A spring throws the rod of a small air cylinder back to its rest position, and this part softens the arrival.

- It sits in a round pocket in the housing's rear wall: 6.6 mm across at its floor, with a root radius of 0.3 mm, 1.5 mm deep, flank opening at 15 degrees.
- The rod's flat end, 3 mm across, must come to rest nominally 3 mm from the pocket's floor, on the pocket's axis.
- The spring does at most 0.16 J of work per return, and then holds the rod against this part with 13 N.
- It must stay in the pocket when the rod leaves, every 20 seconds, three shifts a day.
- Compressed air and grease, 5 to 60 °C.
- Quantity: 6,000 a year.

Grease rules out natural rubber, so this is nitrile of 70 Shore A. The shape is a plain disc, which a steel-rule die cuts from 3 mm sheet. The sheet comes with adhesive on one side, and that holds the disc when the rod leaves.

The thickness follows from the rest position, 3 mm above the pocket's floor. Half of it lies in the pocket and half stands proud. I make the disc 6 mm across: this leaves 0.3 mm all round at the floor, enough to clear the root radius and let the rubber bulge.

At rest, 13 N on a 3 mm circle is 1.8 MPa, so the rod sinks in by a few tenths of a millimetre. A harder disc would hold the position better but soften the blow less.

The model, in build123d:

```python
"""Damper."""

from build123d import *

DAMPER_D = 6
DAMPER_T = 3
ON_FLOOR = (Align.CENTER, Align.CENTER, Align.MIN)

with BuildPart() as damper:
    Cylinder(DAMPER_D / 2, DAMPER_T, align=ON_FLOOR)

result = damper.part
```
